- Lower half of the closed case round a mower's five-cell battery; a lid is joined on permanently from above.
- Datum: the middle of the centre lower cell, x along the cells, z up.
- Cells: 45 g each, held in two plastic holders at x ±21 to ±31. Their rings have 10.7 mm radius about y 0 and ±19.6.
- Protection board: at x 37, 58 mm wide, its lower edge at z −9.5.
- Its socket: 14.9 mm high, 5.8 mm wide, centred at y 22, z 6.5, reaching x 45.6.
- Battery bay: at its mouth x −44 to 58 and y ±33, narrowing upward by 1° a side. The pack rests at z −12.3.
- Must not feed a fire; survives a drop.
- 30,000 a year.

The case must not burn, so the material is PC-ABS of V0 grade, which also welds well to a lid of the same.

I put the seam at z 6.5, the middle of the socket. Each half then has an open notch for it, 7.75 mm deep here, and the mould's core simply shuts off that notch. No slide is needed.

The walls are 1.6 mm and the outline 86 × 64.6 mm. At the seam the bay is about 65.3 mm wide, so the pack slides in with 0.35 mm a side. The rings of the holders rest on the floor at z −10.7.

Two low ribs stand just inside the holders' inner faces and keep the cells from sliding in a drop. Round the rim a 1.1 mm high step locates the lid for welding. Ultrasonic welding on a flat ledge would give a weak, uneven seam that may open in a drop. So the ledge outside that step, 1.0 mm wide, carries a pointed ridge that melts first, 0.4 mm high and 0.5 mm wide at its foot, all round except at the notch. While the lid still stands on the ridge, the step reaches 0.7 mm into it and keeps it in place.

The part in build123d (millimetres):

```python
"""Pack tray."""

import math
from build123d import *

SIDES = (1, -1)
DRAFT = 1.0
RIB_DRAFT = 0.5
CELL_PITCH = 19.6
PACK_CASE, CASE_WALL, HOLDER_D = (86, 64.6, 3), 1.6, 21.4
CELL_RISE = CELL_PITCH * math.sin(math.radians(60))
HOLDER_X = 21
CONNECTORS = {"Motor": (15.7, 7.4, 9.9, 17.6), "Battery": (14.9, 5.8, 7, 9.8), "Charge": (7.4, 5.8, 7, 9.8), "Ribbon": (20.3, 8.9, 9, 13.5),
              "Sensor": (9.9, 4.5, 6, 8), "Hall": (7.9, 4.5, 6, 8), "Rain": (5.9, 4.5, 6, 8), "Lamp": (5.9, 4.5, 6, 8)}
BMS_PLUG = (22, -2, 90)


def tan(degrees):
    return math.tan(math.radians(degrees))


def oblong(w, l, r=0, at=(0, 0)):
    return [(at[0] + i * w / 2, at[1] + j * l / 2, r) for i, j in ((-1, -1), (1, -1), (1, 1), (-1, 1))]


def outline(corners, z=0, inset=0):
    """A sketch at height z: straight sides and round corners, drawn inset inside the corners given."""
    points = [Vector(c[0], c[1], z) for c in corners]
    ring = list(zip(points[-1:] + points, points, points[1:] + points[:1]))
    hand = math.copysign(1, sum(p.cross(q).Z for _, p, q in ring))
    turns = []
    for (before, p, after), corner in zip(ring, corners):
        a, b = (p - before).normalized(), (after - p).normalized()
        na, nb = Vector(-a.Y, a.X) * hand, Vector(-b.Y, b.X) * hand
        bend = math.atan2(a.cross(b).Z, a.dot(b)) * hand
        p = p + (na + nb) * (inset / (1 + na.dot(nb)))
        r = max(corner[2] - inset * math.copysign(1, bend), 0.3) if corner[2:] and corner[2] else 0
        leg = r * math.tan(abs(bend) / 2)
        turns.append((p - a * leg, p + (b - a).normalized() * r * (1 / math.cos(bend / 2) - 1), p + b * leg) if r else (p,))
    edges = []
    for turn, following in zip(turns, turns[1:] + turns[:1]):
        if len(turn) == 3:
            edges.append(Edge.make_three_point_arc(*turn))
        if (following[0] - turn[-1]).length > 1e-5:
            edges.append(Edge.make_line(turn[-1], following[0]))
    return Face(Wire(edges))


def drafted(corners, z0, z1, draft=DRAFT, inset=0):
    """The two sketches of a wall that narrows by its draft from z0 to z1."""
    return [outline(corners, z0, inset), outline(corners, z1, inset + abs(z1 - z0) * tan(draft))]


def prism(corners, z0, z1, draft=DRAFT, inset=0):
    return Solid.make_loft([f.outer_wire() for f in drafted(corners, z0, z1, draft, inset)], ruled=True)


def rib(a, b, z0, z1, t, draft=RIB_DRAFT):
    """A straight wall from a to b, t thick at z0."""
    way = Vector(b[0] - a[0], b[1] - a[1])
    return Pos((a[0] + b[0]) / 2, (a[1] + b[1]) / 2) * Rot(0, 0, math.degrees(math.atan2(way.Y, way.X))) * prism(oblong(way.length, t), z0, z1, draft)


def level(part, z):
    """The edges that lie at height z."""
    return [e for e in part.edges() if abs(e.bounding_box().min.Z - z) < 1e-3 and e.bounding_box().size.Z < 1e-3]


CASE_SEAM, CASE_STEP = CELL_RISE / 2 + BMS_PLUG[1], 1.2
RIDGE_H, RIDGE_W, RIDGE_SLOPE = 0.4, 0.5, 30  # on the ledge outside the step; it melts first when the lid is welded on
CASE_ENDS = (-HOLDER_D / 2 - CASE_WALL, CELL_RISE + HOLDER_D / 2 + 0.1 + CASE_WALL)


def case_window(end):
    """Half of the opening round the pack's socket."""
    (length, width, *_), way = CONNECTORS["Battery"], math.copysign(1, end)
    return prism(oblong(7, width + 1.5, 0, (PACK_CASE[0] / 2, BMS_PLUG[0])), CASE_SEAM - way * CASE_STEP, CASE_SEAM + way * (length / 2 + 0.3), 3)


end = CASE_ENDS[0]

plan, way = oblong(*PACK_CASE), math.copysign(1, end)
floor = end - way * CASE_WALL
with BuildPart() as half:
    loft(drafted(plan, CASE_SEAM, end), ruled=True)
    fillet(level(half.part, end), 1.5 * CASE_WALL)
    add(prism(plan, CASE_SEAM, CASE_SEAM + CASE_STEP + 0.1 * way, DRAFT, 1 - 0.03 * way), mode=Mode.ADD if way < 0 else Mode.SUBTRACT)
    loft(drafted(plan, CASE_SEAM + CASE_STEP, floor, DRAFT, CASE_WALL), ruled=True, mode=Mode.SUBTRACT)
    fillet(level(half.part, floor), CASE_WALL / 2)
    add([rib((s * (HOLDER_X - 0.7), -26), (s * (HOLDER_X - 0.7), 26), floor + way * 0.5, floor - way * 1.3, 1) for s in SIDES])
    # the welding ridge, along the middle of the ledge; its inner side is cut from 1 mm under the seam to 1 mm over it
    add(prism(plan, CASE_SEAM, CASE_SEAM + RIDGE_H, RIDGE_SLOPE, (1 - RIDGE_W) / 2) - prism(plan, CASE_SEAM - 1, CASE_SEAM + 1, -RIDGE_SLOPE, (1 + RIDGE_W) / 2 + tan(RIDGE_SLOPE)))
    add(case_window(end), mode=Mode.SUBTRACT)

result = half.part
```
